We need a mount for a hydraulic motor that drives a chain downwards, and it must let us tension that chain. All positions are from the motor's shaft, sideways and up.

The motor weighs 9.7 kg. It has an 82.55 mm pilot and two M12 bolts 106.4 mm apart, level with the shaft. Peak chain pull is 3.8 kN, 30 mm ahead of the motor's flange face.

The frame offers an upright plate, its face in line with the flange face. It has vertical slots for M12 bolts at (-8, -178), (44, -178) and (44, -120), each with 5 mm of travel either way. The bolts come from behind. A jack screw stands in that plate's top edge at (0, -95) and pushes the motor up; its lock nut must be reached from the front.

A sheet guard, 242 mm wide inside, slides down over the mount and takes M5 screws from both sides, 70 mm below and 30 mm above the shaft. Two a year.

The mount itself slides: it carries the motor, and its three bolts run in the frame's slots. That gives 10 mm of travel without a tensioner. A new chain sits at the middle of it, so 5 mm is left upward for wear. That takes up about 1% of stretch, and then the chain must be changed.

I choose 10 mm S355, laser-cut. The chain pulls 25 mm ahead of the plate's middle, which bends it with 3,800 × 0.025 = 95 N m. Level with the shaft, the pilot's hole and the two bolt holes leave 134 mm of width, so the stress there is about 43 MPa. At the window, 211 mm remains, and it is only about 27 MPa. S355 bears both easily. The thickness is really for the threads: motor and frame bolts screw straight into the plate, so no nuts stand in the chain's way.

The plate is 241 mm wide, so its edges guide the guard, with 0.5 mm on each side for paint and play. At the full 242 mm there would be no play inside the guard, and paint would make it tighter still. Four M5 holes are tapped into those edges, 12 mm deep, and the guard then moves with the motor. A 30 by 20 mm window in front of the jack screw's lock nut lets a spanner in. The lower corner without bolts is cut away.

The model, in CadQuery:

```python
"""Motor plate. The chain guard slides down over its edges, and is screwed to them.
Drawn from the vehicle's middle and the ground: the motor's shaft is at x = 50, y = 689.7. The chain's side is z = 0."""

import math
import cadquery as cq

SIDES = (-1, 1)
PITCH = {5: 0.8}
TYRE_R = 315
RAKE = 12
DECK_Z = 595
INNER_JOINT_Z = 92
DIFF_Z = TYRE_R + INNER_JOINT_Z * math.cos(math.radians(RAKE))
PINION_Y = 50
MOTOR_PLATE_T = 10
MOTOR_PLATE_BOLTS = [(42, 512), (94, 512), (94, 570)]
SPANNER_WINDOW = (30, 20)  # in the motor plate, in front of the jack screw's lock nut
GUARD_T = 2
CHAIN_GUARD = (246, 318, 60)
GUARD_PLAY = 1  # the plate is this much narrower than the guard is inside, for paint and sliding
CHAIN_GUARD_SCREW_Z = (620, 720)
MOTOR_PILOT = 82.55
MOTOR_BOLTS = 106.4
DRIVE_CHAIN = {"pitch": 12.7, "big": 48, "small": 16, "links": 78}  # 08B-2, ISO 606: breaks at 31.1 kN; pulls 3.2 kN at rated and 3.8 kN at peak torque


def blind_hole(d, mouth, side, depth):
    """A tapped hole, and the drilled end under it, going in from the plate's edge on the given side."""
    edge = cq.Workplane("YZ", origin=mouth)
    thread = edge.circle(d / 2).extrude(-side * depth)
    drill = edge.circle((d - PITCH[d]) / 2).extrude(-side * (depth + 3))
    return thread.union(drill)


def chain_span(pitch, big, small, links):
    """The distance between a chain's sprockets."""
    r1, r2 = (pitch / 2 / math.sin(math.pi / n) for n in (big, small))
    span = links * pitch / 2
    for _ in range(30):
        a = math.asin((r1 - r2) / span)
        wrap = small * (0.5 - a / math.pi)
        run = (links - big * (0.5 + a / math.pi) - wrap) / 2
        span = run * pitch / math.cos(a)
    return span


MOTOR_Z = DIFF_Z + chain_span(**DRIVE_CHAIN)

half = (CHAIN_GUARD[0] - GUARD_PLAY) / 2 - GUARD_T

# The plate, drawn round the centres of its corners
mount = (
    cq.Workplane("XY")
    .polyline([
        (PINION_Y + half - 12, 502),
        (PINION_Y + half - 12, MOTOR_Z + 42),
        (PINION_Y - half + 12, MOTOR_Z + 42),
        (PINION_Y - half + 12, DECK_Z - 20),
        (PINION_Y - 20, 502),
    ])
    .close()
    .offset2D(12, "arc")
    .extrude(MOTOR_PLATE_T)
)

# The motor's pilot and bolts, and the plate's own bolts
pilot = (
    cq.Workplane("XY")
    .center(PINION_Y, MOTOR_Z)
    .circle(MOTOR_PILOT / 2 + 0.2)
    .extrude(MOTOR_PLATE_T)
)
bolts = (
    cq.Workplane("XY")
    .pushPoints([(PINION_Y + s * MOTOR_BOLTS / 2, MOTOR_Z) for s in SIDES] + MOTOR_PLATE_BOLTS)
    .circle(12 / 2)
    .extrude(MOTOR_PLATE_T)
)
window = (
    cq.Workplane("XY")
    .center(PINION_Y, DECK_Z + 4)
    .rect(*SPANNER_WINDOW)
    .extrude(MOTOR_PLATE_T)
    .edges("|Z")
    .fillet(4)
)
mount = mount.cut(pilot).cut(bolts).cut(window)

# The chain guard's screws
for s in SIDES:
    for z in CHAIN_GUARD_SCREW_Z:
        mount = mount.cut(blind_hole(5, (PINION_Y + s * half, z, MOTOR_PLATE_T / 2), s, 12))

result = mount
```
